This wheel takes the drive from a servo's motor and passes it to a metal pinion on the same axis, to which it must be fixed. Heights count from the deck below. The motor pinion has 9 teeth, module 0.2, 20 degrees, shift +0.45, stands 6.6 mm away with teeth up to 1.4 mm, and brings 2.0 mN m at stall and up to 16,000 rpm without load; the ratio is to be 57 to 9. The metal pinion stands on the deck on a collar 0.2 mm high, and above that has 9 teeth of module 0.3 and 3.57 mm outside diameter, which must stay free for the next wheel from 1.55 mm up. A room of 5.96 mm radius surrounds the wheel. It runs in grease; 30,000 a year are needed.

With 57 teeth of module 0.2 and a shift of -0.45, the wheel is 11.62 mm across and just clears its room. The tooth force is 2.0 / 0.9 = 2.2 N, light enough for acetal, which also runs quietly at this speed. Moulding gives such fine teeth without a hob.

The wheel is moulded over the metal pinion, whose own nine teeth key it, so there is no press fit to creep loose. It starts level with the top of the pinion's collar, 0.2 mm off the deck, and is 1 mm thick, which leaves 0.35 mm below the next wheel.

A gate on a flat face would leave a vestige that could rub in those 0.2 mm. So the gate sits in a well in the underside, 0.4 mm deep and 3.2 mm from the axis, with 0.6 mm of plastic above it. The teeth are thinned for 0.04 mm of backlash.

The model, in CadQuery:

```python
"""First wheel. z = 0 is its underside, 0.2 mm above the deck; TOP_SEAM, DECK_TOP and the WHEEL_..._Z heights count from the servo's underside."""

from math import acos, cos, pi, radians, sin, tan
import cadquery as cq

TOP_SEAM = 16
DECK_TOP = TOP_SEAM
PRESSURE_ANGLE = 20


class Gear:
    def __init__(self, module, teeth, shift, backlash):
        self.module = module
        self.teeth = teeth
        self.shift = shift
        self.backlash = backlash

    @property
    def tip_r(self):
        return self.module * (self.teeth / 2 + 1 + self.shift)

    @property
    def root_r(self):
        return self.module * (self.teeth / 2 - 1.25 + self.shift)


WHEEL_1 = Gear(0.2, 57, -0.45, 0.04)
PINION_1 = Gear(0.3, 9, 0.45, 0)  # 0.3 is the finest hob
BREAK = 0.1
LEVEL_GAP = 0.35
THRUST_D = 1.8
THRUST_H = 0.2
WHEEL_1_T = 1
WHEEL_2_T = 1.2
WHEEL_1_Z = DECK_TOP + THRUST_H
WHEEL_2_Z = WHEEL_1_Z + WHEEL_1_T + LEVEL_GAP
WHEEL_4_Z = WHEEL_2_Z + WHEEL_2_T + LEVEL_GAP
GATE_X, WELL_D, WELL_FLOOR_D, WELL_DEPTH = 3.2, 2.2, 1.4, 0.4  # the first wheel's gate lies in a well, so that its vestige clears the deck
PIN_BORE = 1.2


def turned(profile):
    """A round piece, from the (radius, z) points of its half section."""
    return cq.Workplane("XZ").polyline(profile).close().revolve(360, (0, 0, 0), (0, 1, 0))


def tooth_gaps(gear, low, high):
    """The involute gaps of a spur gear with a tooth on +X."""
    angle = radians(PRESSURE_ANGLE)
    base_r = gear.module * gear.teeth / 2 * cos(angle)
    half_tooth = (pi / 2 + 2 * gear.shift * tan(angle) - gear.backlash / gear.module) / gear.teeth + tan(angle) - angle

    def flank(r, side, out=1):
        roll = acos(min(base_r / r, 1))
        turn = side * (pi / gear.teeth - half_tooth + tan(roll) - roll)
        return out * r * cos(turn), out * r * sin(turn)

    start_r, end_r = max(base_r, gear.root_r), gear.tip_r + 0.02 * gear.module
    mid_r = (start_r + end_r) / 2
    gap = cq.Workplane("XY", origin=(0, 0, low)).moveTo(*flank(end_r, 1))
    gap = gap.threePointArc(flank(mid_r, 1), flank(start_r, 1))
    if start_r > gear.root_r:
        gap = gap.lineTo(*flank(gear.root_r, 1))
    gap = gap.threePointArc((gear.root_r, 0), flank(gear.root_r, -1))
    if start_r > gear.root_r:
        gap = gap.lineTo(*flank(start_r, -1))
    gap = (
        gap.threePointArc(flank(mid_r, -1), flank(end_r, -1))
        .lineTo(*flank(end_r, -1, 1.15))
        .lineTo(*flank(end_r, 1, 1.15))
        .close()
        .extrude(high - low)
        .val()
    )
    return (
        cq.Workplane("XY")
        .polarArray(0, 180 / gear.teeth, 360, gear.teeth)
        .eachpoint(lambda loc: gap.moved(loc))
    )


def collar(low, high):
    return [(THRUST_D / 2, low), (THRUST_D / 2, high)]


def rim(gear, low, high):
    return [(gear.tip_r - BREAK, low), (gear.tip_r, low + BREAK), (gear.tip_r, high - BREAK), (gear.tip_r - BREAK, high)]


PINION_1_H = WHEEL_4_Z - DECK_TOP
TEETH_1 = (THRUST_H, PINION_1_H - THRUST_H)
PINION_1_STEPS = [*collar(0, THRUST_H), *rim(PINION_1, *TEETH_1), *collar(TEETH_1[1], PINION_1_H)]


def make_pinion(gear, steps, teeth):
    r, height = PIN_BORE / 2, steps[-1][1]
    blank = turned([(r, BREAK), (r + BREAK, 0), *steps, (r + BREAK, height), (r, height - BREAK)])
    return blank.cut(tooth_gaps(gear, *teeth))


def make_pinion_1():
    return make_pinion(PINION_1, PINION_1_STEPS, TEETH_1)


def gate_well():
    """The hollow in the first wheel's underside in which it is gated."""
    return cq.Workplane(obj=cq.Solid.makeCone(WELL_D / 2, WELL_FLOOR_D / 2, WELL_DEPTH, pnt=cq.Vector(GATE_X, 0, 0)))


result = (
    cq.Workplane("XY")
    .circle(WHEEL_1.tip_r)
    .circle(PIN_BORE / 2 + BREAK)
    .extrude(WHEEL_1_T)
    .cut(tooth_gaps(WHEEL_1, 0, WHEEL_1_T))
    .cut(make_pinion_1().translate((0, 0, -THRUST_H)))
    .cut(gate_well())
)
```
